Customers bolt their grippers to this part, the last piece of a robot's wrist. Depths run from the tool face toward the arm; 0° is the camera's side, and angles run anticlockwise as you face the tool face.

- Tool face to ISO 9409-1-50-4-M6: four M6 threads on a 50 mm circle from 45°, recess 31.5 H7, pin hole 6 H7 at radius 25 mm and 0°, boss 63 mm across and 6 mm high.
- At 13.2 mm it rests on a plastic light ring, 86 mm outside and 61.6 mm inside, and on four steel sleeves in it. M4 screws pass these at radius 37.2 mm, from 60° every 90°.
- Two 5 mm dowels stand 4 mm up from there, at radius 38 mm, 30° and 200°.
- Payload 12 kg; tipping or twisting up to 54 N m.
- Tools are changed often. Screw heads must not stand above the rim.
- 1,000 a year.

Nearly every surface is round about one axis and the recess needs H7, so it is turned from 6061-T6 bar. Anodising protects it when tools are changed.

The rim is 86 mm across, flush with the light ring, and 7.2 mm thick. The M4 heads sink into 8 mm counterbores 4.2 mm deep, which leaves 3 mm of metal over each sleeve. At 54 N m the worst screw pulls 54 / (2 × 0.0372) = 730 N.

Twist goes through the dowels, not the screws: 54 / 0.076 = 710 N each. One dowel has a round hole. The other has a slot along the line between them, so they centre and clock the flange without fighting each other.

Underneath, a 61.4 mm pilot reaches 1.5 mm into the light ring and centres it. It also adds depth below the M6 threads, which are 11 mm deep and blind, so no dirt gets through. The outer edge and the boss's foot are rounded to 1.5 mm.

The model, in build123d:

```python
"""Tool flange. z runs toward the tool, against the brief's depths: the tool face is at z = 57.2, the light ring's face at z = 44. The camera is at +x."""

from math import cos, radians, sin, sqrt
from types import SimpleNamespace as Sizes
from build123d import *

FLANGE_REACH = 113.2  # J5 to the tool face
LEAD = 0.5  # lead-in chamfer
ROUND = "round"  # marks a corner of an outline that has a radius
CLEAR = {2.5: 2.9, 3: 3.4, 4: 4.5, 5: 5.5, 6: 6.6, 8: 9, 10: 11}
BAND_T = 1.2  # rubber band over each seam's screws
HEAD_SUNK = 0.2  # seam screws lie so far under the groove's floor
RUN_GAP = 0.5  # between a housing and its output flange
SEAM_WALLS = {3: (6, 5.5, 10), 4: (7, 6, 12), 5: (8, 7, 14)}  # by thread: wall of the socket, wall of the spigot, length of the screws


def seam(r, rim, band, length, m, count):
    """A socket over a spigot, with a ring of radial screws under a band."""
    wall, spigot_wall, screw = SEAM_WALLS[m]
    return Sizes(r=r, rim=rim, band=band, width=rim + band, fit=r - wall, bore=r - wall - spigot_wall, pin_r=r - wall - spigot_wall / 2, length=length, depth=length + 0.3,
                 m=m, screw=screw, count=count, screw_z=rim + band / 2, head_r=r - BAND_T - HEAD_SUNK)


WRIST_SEAM = seam(r=43, rim=3, band=7.5, length=10.5, m=3, count=8)
AUX = "+48V_AUX"
SAFE = "+48V_SAFE"
WRIST_PINS = [AUX, "CANH", "+48V", "GND", "CANL", SAFE]
SMALL = Sizes(name="Small", shaft=20, end=18, flats=18.4, shoulder=23, shaft_bore=15, bearing=32, balls=16, seal=28, nose_seal=(24, 3), hub=38, tube=14, tube_bore=11.5, tube_head=29,
              ring=(20, 33.5), pole=1.5, star=24.8, star_root=17, pin_r=23.5, board=37, post_r=28.5, posts=(45, 120, 270), press=0.016, spring_h=0.8, preload=100, lead_hole=6, lead_angle=-30,
              bridge_x=(-13, 17), bridge_y=(-17.5, -25.5, -33), bridge_screws=((-8.5, -28.5), (8.5, -28.5)), pad_w=7,
              tube_plug=(5, 29.5), branch_plug=(21, 10.5), motor_plug=(22, -15), brake_plug=(-23, -22), tie_offset=5.5, lead_wire="AWG20 PTFE",
              tube_pins=WRIST_PINS, branch_pins=WRIST_PINS)
BEARING_W = 7
LIP_SEAL_W = 4
CARRIER_WALL = 2.5
CARRIER_FLOOR = 6
PLATE_WEB = 2.5
FRICTION_Z = 4.3
CAP_WALL = 2.5


def joint_size(**given):
    """One size of joint. z runs from the output to the cap, 0 on the branch's axis; the branch points to +x."""
    s = Sizes(**given)
    s.front = -s.out + s.seam.width + RUN_GAP  # the housing's mouth
    s.mouth = s.gear / 2 + 0.5  # seat of the output seal
    s.seal_back = s.spline_z + LIP_SEAL_W
    s.web = -s.out + s.seam.depth  # floor of the output's socket
    s.ring_z = s.spline_z + s.spline_w + 1  # face of the crossed roller's outer ring
    s.gear_back = s.spline_z + s.gear_l
    s.carrier_z = s.gear_back + s.plate_t
    s.ledge = s.carrier_z + s.flange_t
    s.ledge_back = s.ledge + s.ledge_t
    s.bearing_z = s.gear_back + PLATE_WEB - BEARING_W  # front bearing
    s.stack_z = s.gear_back + PLATE_WEB + 1 + s.coil
    s.floor = s.stack_z + s.stack + s.coil + s.coil_gap  # rear bearing
    s.back = s.floor + CARRIER_FLOOR
    s.spring_z = s.back + FRICTION_Z - s.kit.spring_h
    s.carrier_r = s.stator / 2 + CARRIER_WALL
    s.coil_room = s.stator / 2 - s.stack_rim + 0.5
    s.lead_z = s.stack_z + s.stack + s.coil / 2
    s.cap_seat = s.ledge_back + s.pillar + CAP_WALL
    fore, aft = sqrt(s.belly - s.seam.r), sqrt(s.belly - s.top_r)
    s.belly_z = s.front + (s.top - s.front) * fore / (fore + aft)
    s.bow = (s.belly - s.seam.r) / (s.belly_z - s.front) ** 2
    return s


WRIST = joint_size(name="Wrist", kit=SMALL, seam=WRIST_SEAM, out=56, belly=45.3, top=59, top_r=43.3, edge=6, wall=3.2, rim=(45.5, 26, 0), cap_rim=(47.5, 32, 13),
                   frame=17, ratio=121, gear=80, gear_pcd=74, m=3, gear_screw=30, gear_l=26.5, hat_t=3, race=63.5, roller=4, teeth=43.2,
                   spline=60, spline_w=6.5, spline_pcd=54, spline_z=-41, out_screws=8, out_screw=16, plate_t=3.5, flange_t=3, ledge_t=7.5, ledge_r=33,
                   stator=60, stack=10, coil=4.5, coil_gap=1, air_d=43, rotor=33, stack_rim=1.8, slots=18, spring_t=0.5, spring_free=1.15, newtons=130,
                   pillar=50, pillar_m=3, pillar_r=37, pillars=(0, 120, 240), motor=(0.5, 1.4, 0.09), rpm=4000, amps=5, rated=38, peak=54, speed=180)
TOOL_FACE = FLANGE_REACH - WRIST.out
FLANGE_Z = 44
FLANGE_BOSS, FLANGE_BOSS_H, FLANGE_RECESS, FLANGE_PCD, FLANGE_PIN = 63, 6, 31.5, 50, 6  # ISO 9409-1-50-4-M6
RIM_SCREW_R, RIM_SCREW_ANGLE, RIM_SCREW_SEAT = 37.2, 60, 47
FLANGE_ROUND = 1.5
FLANGE_PIN_IN = 7
RIM_PIN_D = 5
RIM_PIN_R = 38
RIM_PINS = (30, 200)
RIM_PIN_ROOM = 4.5
RIM_PIN_SLOT = 1
MODULE_BORE = 33.5
UP = (Align.CENTER, Align.CENTER, Align.MIN)
DOWN = (Align.CENTER, Align.CENTER, Align.MAX)


def broken(points):
    """An outline of (r, z). A third number chamfers that corner; with ROUND after it, it rounds a square one."""
    out = []
    for before, here, after in zip(points[-1:] + points[:-1], points, points[1:] + points[:1]):
        if len(here) == 2:
            out.append(here)
            continue
        corner = Vector(here[:2])
        back, on = [(Vector(other[:2]) - corner).normalized() * here[2] for other in (before, after)]
        start, middle, end = [tuple(corner + shift)[:2] for shift in (back, (back + on) * (1 - sqrt(0.5)), on)]
        out += [start, (*middle, ROUND), end] if ROUND in here else [start, end]
    return out


def turned(points):
    outline = broken(points)
    with BuildPart() as part:
        with BuildSketch(Plane.XZ):
            with BuildLine():
                for before, here, after in zip(outline[-1:] + outline[:-1], outline, outline[1:] + outline[:1]):
                    if ROUND in here:
                        ThreePointArc(before, here[:2], after)
                    elif ROUND not in after:
                        Line(here, after)
            make_face()
        revolve(axis=Axis.Z)
    return part.part


def polar(r, angle, z=0):
    return (r * cos(radians(angle)), r * sin(radians(angle)), z)


def tool_flange_outline():
    rim, pilot = TOOL_FACE - FLANGE_BOSS_H, MODULE_BORE - 2.8
    return [(0, FLANGE_Z - 1.5), (pilot, FLANGE_Z - 1.5, LEAD), (pilot, FLANGE_Z), (WRIST_SEAM.r, FLANGE_Z), (WRIST_SEAM.r, rim, FLANGE_ROUND, ROUND), (FLANGE_BOSS / 2, rim, FLANGE_ROUND, ROUND),
            (FLANGE_BOSS / 2, TOOL_FACE, LEAD), (FLANGE_RECESS / 2, TOOL_FACE, LEAD), (FLANGE_RECESS / 2, rim), (0, rim)]


with BuildPart() as part:
    add(turned(tool_flange_outline()))
    with Locations((0, 0, TOOL_FACE)):
        with PolarLocations(FLANGE_PCD / 2, 4, 45):
            Cylinder(6 / 2, 11, align=DOWN, mode=Mode.SUBTRACT)
        with Locations((FLANGE_PCD / 2, 0)):
            CounterSinkHole(FLANGE_PIN / 2, FLANGE_PIN / 2 + LEAD, FLANGE_PIN_IN, 90)
    with BuildSketch(Plane.XY.offset(FLANGE_Z)):  # one dowel locates, the other clocks in a slot
        with Locations(polar(RIM_PIN_R, RIM_PINS[0])):
            Circle(RIM_PIN_D / 2)
        with Locations(polar(RIM_PIN_R, RIM_PINS[1])):
            SlotCenterToCenter(RIM_PIN_SLOT, RIM_PIN_D, rotation=sum(RIM_PINS) / 2 - 90)
    extrude(amount=RIM_PIN_ROOM, mode=Mode.SUBTRACT)
    with Locations((0, 0, RIM_SCREW_SEAT)), PolarLocations(RIM_SCREW_R, 4, RIM_SCREW_ANGLE):
        Cylinder(8 / 2, FLANGE_BOSS_H, align=UP, mode=Mode.SUBTRACT)
        Cylinder(CLEAR[4] / 2, FLANGE_BOSS_H, align=DOWN, mode=Mode.SUBTRACT)

result = part.part
```
